The main shaft of a circuit breaker turns between two welded side plates. The right bearing fixes it endways; this housing holds the left one. Distances count from the left plate's inner face.

- Bearing: 6205, 52 mm outside, 15 mm wide. It stands between 5 and 20 mm from the plate, and the shaft ends at 4.5 mm.
- The frame's width varies, so the bearing must be free to sit up to 1.5 mm nearer the plate.
- Plate: 4 mm thick, with a 28 mm slot, open at the top, whose round end is centred on the shaft. Three 13.5 mm holes lie on an 84 mm circle round it, at 30, 150 and 270 degrees.
- The shaft is lowered in from above with its housings on. Bolts can be reached from outside only.
- Load: 2 kN standing, and an estimated 32 kN for an instant at each opening.
- 500 a year.

If both bearings were fixed endways, bolting up a frame of the wrong width would load them against each other. So this one slides. Its seat is 52.02 mm, a slip fit, and 19.5 mm deep for an 18 mm bearing, the 22205 that the opening blow calls for.

A 45 mm relief goes 1 mm deeper. Without it the shaft's end would meet the floor after 1 mm of the 1.5.

The housing is milled from mild steel. A 27.8 mm pilot, 3 mm high, drops down the slot with the shaft and settles in its round end, which centres the bearing before any bolt is in. The 16 mm flange is tapped M12 in three places, so nobody has to hold a nut inside the frame.

The flange, a rounded triangle about the bolts, leaves 8 mm of metal round the seat, its collar 6 mm. The opening blow presses on that seat with 32,000 / (52 x 18) = 34 MPa, which mild steel bears.

The brief's ball bearing does not bear it. A 6205 has a static rating of 7.8 kN, and the blow is four times that, so the balls would dent their races. Both ends of the shaft therefore take the spherical roller bearing 22205, rated at some 42 kN. Its bore and outside are the same, but it is 18 mm wide, so it stands between 5 and 23 mm from the plate, and the housing is 23 mm deep where a 6205 would need 20. The shaft's designer is asked to move both shoulders 3 mm inward, which leaves the shaft's ends where they are, and the right housing's designer to make that housing, its seat and its relief 3 mm deeper too.

The model, in FreeCAD, has the 23 mm housing, with its seat and relief, for the 22205:

```python
"""Floating housing."""

import FreeCAD as App
import Part
from FreeCAD import Vector
from math import acos, atan2, cos, degrees, radians, sin


def polar(centre, radius, angle):
    return centre + Vector(radius * cos(radians(angle)), radius * sin(radians(angle)), 0)


def heading(a, b):
    return degrees(atan2(b.y - a.y, b.x - a.x))


ORIGIN = Vector(0, 0, 0)
DOWN = Vector(0, 0, -1)
BEARING_22205 = (25, 31.3, 52, 18)  # spherical roller bearing; the opening blow would dent a 6205
SLIP = 0.02
SHAFT_SLOT = 28
HOUSING_W, HOUSING_FLANGE, HOUSING_D, HOUSING_BOLT_R, HOUSING_BOLTS = 23, 16, 64, 42, (30, 150, 270)
HOUSING_RELIEF = (45, 20.5)
HOUSING_PILOT = (SHAFT_SLOT - 0.2, 3)  # it lies in the round end of the side plate's slot
FLOATING_SEAT = (BEARING_22205[2] + SLIP, BEARING_22205[3] + 1.5)  # the left bearing slides, and takes up the welded frame's error in width


def round_about(*circles):
    """The outline that a string takes round circles (centre, r), listed anticlockwise."""
    pairs = list(zip(circles, circles[1:] + circles[:1]))
    normals = [heading(a, b) - degrees(acos((ra - rb) / a.distanceToPoint(b))) for (a, ra), (b, rb) in pairs]
    edges = []
    for ((a, ra), (b, rb)), before, normal in zip(pairs, normals[-1:] + normals, normals):
        middle = before + (normal - before) % 360 / 2
        edges.append(Part.Arc(polar(a, ra, before), polar(a, ra, middle), polar(a, ra, normal)).toShape())
        edges.append(Part.LineSegment(polar(a, ra, normal), polar(b, rb, normal)).toShape())
    return Part.Face(Part.Wire(edges))


seat = FLOATING_SEAT

bolts = [polar(ORIGIN, HOUSING_BOLT_R, angle) for angle in HOUSING_BOLTS]
flange = round_about(*[(bolt, 13) for bolt in bolts]).extrude(Vector(0, 0, HOUSING_FLANGE))
body = Part.makeCylinder(HOUSING_D / 2, HOUSING_W)
pilot = Part.makeCylinder(HOUSING_PILOT[0] / 2, HOUSING_PILOT[1], ORIGIN, DOWN)
housing = flange.fuse(body).fuse(pilot).removeSplitter()

for bolt in bolts:
    housing = housing.cut(Part.makeCylinder(12 / 2, HOUSING_FLANGE, bolt))
for d, depth in (seat, HOUSING_RELIEF):
    housing = housing.cut(Part.makeCylinder(d / 2, depth, Vector(0, 0, HOUSING_W), DOWN))

result = housing.removeSplitter()
Part.show(result)
```
